An air swivel sits on the turning tool flange of a robot. Its outer ring must stand still, so something has to tie it to the wrist behind the flange.

Along the flange axis from the wrist centre, and out from that axis:
- Wrist cap: a flat 50.5 mm out, 24.8 mm wide, with one M5 thread at 99.5. The cap's front face is at 105.
- Swivel ring: a flat 72 mm out, with two M5 threads at 145, 12 mm apart across the stay.
- Between them turns the tool flange. Its rear face is at 117 and its radius grows to 62.5 mm. Nothing may touch it.
- Load: 5 N·m from the swivel's seals and the hose.
- Hosed down; 1,500 a year.

The path is a step: along the cap, outward through the 12 mm gap between cap and flange, then forward to the ring. A strip with two square bends follows it, cut by laser and bent from 3 mm S355, then zinc plated.

The middle leg lies from 111 to 114 mm, 3 mm behind the turning flange and 6 mm ahead of the cap. The front leg passes the flange's rim with 9.5 mm to spare.

Two screws fix the stay's angle on the ring, so one is enough at the cap. There 5 N·m becomes 5 / 0.052 = 96 N. At the two holes, 45.5 mm away, this bends the strip edgewise with about 24 MPa. A width of 24 mm is set by the two screw heads rather than by strength. Holes of 5.5 mm take up small errors of the bends.

The model, in build123d:

```python
"""Swivel stay."""

from collections import namedtuple
from build123d import *

Strip = namedtuple("Strip", "thickness radius width path holes")  # radius: inside the bends; path: the middle of the sheet; holes: (leg, along it, across, d)
FLANGE_FACE = 135
CLEAR = {3: 3.4, 4: 4.5, 5: 5.5, 6: 6.6, 8: 9, 10: 11, 12: 13.5}
TILT_NOSE = 94
STAY_SCREWS = (-6, 6)
SWIVEL_STAY = Strip(3, 3, 24, [(52, TILT_NOSE - 0.5), (52, 112.5), (73.5, 112.5), (73.5, FLANGE_FACE + 16)],
                    [(0, 6, 0, CLEAR[5]), *[(2, 32.5, y, CLEAR[5]) for y in STAY_SCREWS]])


def strip_hole(strip, leg, along, aside, face=1):
    """The place of a hole on the left (face 1) or right (-1) side of a bent strip, with z out of that side."""
    a, b = (Vector(u, 0, v) for u, v in strip.path[leg:leg + 2])
    way = (b - a).normalized()
    normal = way.cross(Vector(0, 1, 0)) * face
    return Plane(a + way * along + Vector(0, aside, 0) + normal * strip.thickness / 2, x_dir=way, z_dir=normal).location


strip = SWIVEL_STAY

with BuildPart() as part:
    with BuildSketch(Plane.XZ):
        with BuildLine():
            middle = FilletPolyline(*strip.path, radius=strip.radius + strip.thickness / 2, mode=Mode.PRIVATE)
            sides = [middle.wire().offset_2d(strip.thickness / 2, side=side, closed=False) for side in (Side.LEFT, Side.RIGHT)]
            add(sides)
            for end in (strip.path[0], strip.path[-1]):
                Line(*[side.vertices().sort_by_distance((*end, 0))[0] for side in sides])
        make_face()
    extrude(amount=strip.width / 2, both=True)
    for *place, d in strip.holes:
        with Locations(strip_hole(strip, *place)):
            Hole(d / 2, strip.thickness)

result = part.part
```
